A winch drum needs its flange on the gear side. It keeps 4.2 mm wire rope on the drum and passes the gear's torque to the hub. Take the drum axis and the face where gear and flange touch as datum.

The steel hub has an 18 mm seat that ends at a 19 mm shoulder; the flange sits against it and must not turn on it. The gear is 5 mm thick, 102.2 mm over its tips, with a 54 mm bore. Four 6 mm rivets on a 36.5 mm radius hold it, and their 9 mm tails are upset on the rope side. The pinion's axis is 65.15 mm away. Its tips reach in to a radius of 46.7 mm, and it overhangs the datum face by 0.6 mm toward the rope. The 15 mm drive shaft runs on past the flange on the pinion's axis.

Worst torque, with the crank forced, is 101 N·m. Outdoor use, greased teeth, 60,000 a year.

The flange has to cover the gear's tips yet miss a pinion that overhangs its face. I make it 103 mm across and joggle the rim 2.5 mm toward the rope. That leaves about 1.8 mm beside the pinion, where a flat disc would foul by 0.6 mm. The drive shaft's surface, 57.6 mm from the axis, is 6 mm clear.

The joggle's first bend starts at a 41.2 mm radius. The rivet tails end at 41.0 mm, so they sit on flat sheet.

Material is 2 mm S355, which can be welded to the hub. At 101 N·m the torque puts 101/0.0365/4 = 690 N on each rivet. The rivets also take the pinion's push on the gear, 101/0.0438 = 2,300 N at the 43.8 mm base radius of its teeth, or 575 N each. Where the two line up, a rivet carries 1,265 N, or 105 MPa on 6 × 2 mm, well below the sheet's 355 MPa yield. Rivet holes are 6.1 mm and the hub hole 18.1 mm.

It is blanked, a press forms the rim, and a die then pierces it and trims its edge. It is zinc plated once welded to the hub. An 8 mm rope hole sits at a 21.5 mm radius, inside the gear's bore.

The part in FreeCAD (millimetres):

```python
"""Gear flange. z points to the gear, which touches the face at z = 2; z = 0 is the flat face on the rope side."""

import math

import FreeCAD as App
import Part
from FreeCAD import Vector

RIVETS = 4
RIVET_R = 36.5
RIVET_HOLE = 6.1
HUB_HOLE = 18.1
FLANGE_T = 2
GEAR_FLANGE_D = 103
JOGGLE_R, JOGGLE_W, JOGGLE_H, JOGGLE_BEND = 42.2, 3.5, 2.5, 3  # the rim stands back from the teeth, and the pinion runs clear of it
ROPE_HOLE, ROPE_HOLE_R, ROPE_HOLE_ANGLE = 8, 21.5, 140


def joggled_sheet():
    """The gear flange as pressed."""
    slope = math.atan2(JOGGLE_H, JOGGLE_W)
    # the upper corners stand outward of the lower ones, so the slope is FLANGE_T thick too
    shift = FLANGE_T * math.tan(slope / 2)
    setback = JOGGLE_BEND * math.tan(slope / 2)

    # both faces of the sheet bend about the same centre
    centre_in = Vector(JOGGLE_R - setback, 0, -JOGGLE_BEND)
    centre_out = Vector(JOGGLE_R + JOGGLE_W + shift + setback, 0, FLANGE_T - JOGGLE_H + JOGGLE_BEND)
    directions = [Vector(math.sin(a), 0, math.cos(a)) for a in (0, slope / 2, slope)]

    # start, middle and end of each bend, from the hub outward
    lower_in = [centre_in + d * JOGGLE_BEND for d in directions]
    upper_in = [centre_in + d * (JOGGLE_BEND + FLANGE_T) for d in directions]
    lower_out = [centre_out - d * (JOGGLE_BEND + FLANGE_T) for d in reversed(directions)]
    upper_out = [centre_out - d * JOGGLE_BEND for d in reversed(directions)]

    lower_hub = Vector(0, 0, 0)
    upper_hub = Vector(0, 0, FLANGE_T)
    lower_rim = Vector(GEAR_FLANGE_D / 2, 0, -JOGGLE_H)
    upper_rim = Vector(GEAR_FLANGE_D / 2, 0, FLANGE_T - JOGGLE_H)

    profile = Part.Wire([
        Part.LineSegment(lower_hub, lower_in[0]).toShape(),
        Part.Arc(*lower_in).toShape(),
        Part.LineSegment(lower_in[2], lower_out[0]).toShape(),
        Part.Arc(*lower_out).toShape(),
        Part.LineSegment(lower_out[2], lower_rim).toShape(),
        Part.LineSegment(lower_rim, upper_rim).toShape(),
        Part.LineSegment(upper_rim, upper_out[2]).toShape(),
        Part.Arc(*reversed(upper_out)).toShape(),
        Part.LineSegment(upper_out[0], upper_in[2]).toShape(),
        Part.Arc(*reversed(upper_in)).toShape(),
        Part.LineSegment(upper_in[0], upper_hub).toShape(),
        Part.LineSegment(upper_hub, lower_hub).toShape(),
    ])
    return Part.Face(profile).revolve(Vector(0, 0, 0), Vector(0, 0, 1), 360)


def hole(diameter, radius=0, angle=0):
    """A drill through the flat of the sheet, at a radius and an angle about the axis."""
    a = math.radians(angle)
    return Part.makeCylinder(
        diameter / 2, FLANGE_T + 2, Vector(radius * math.cos(a), radius * math.sin(a), -1)
    )


holes = [hole(HUB_HOLE)]
holes += [hole(RIVET_HOLE, RIVET_R, i * 360 / RIVETS) for i in range(RIVETS)]
holes.append(hole(ROPE_HOLE, ROPE_HOLE_R, ROPE_HOLE_ANGLE))

result = joggled_sheet().cut(holes)
Part.show(result)
```
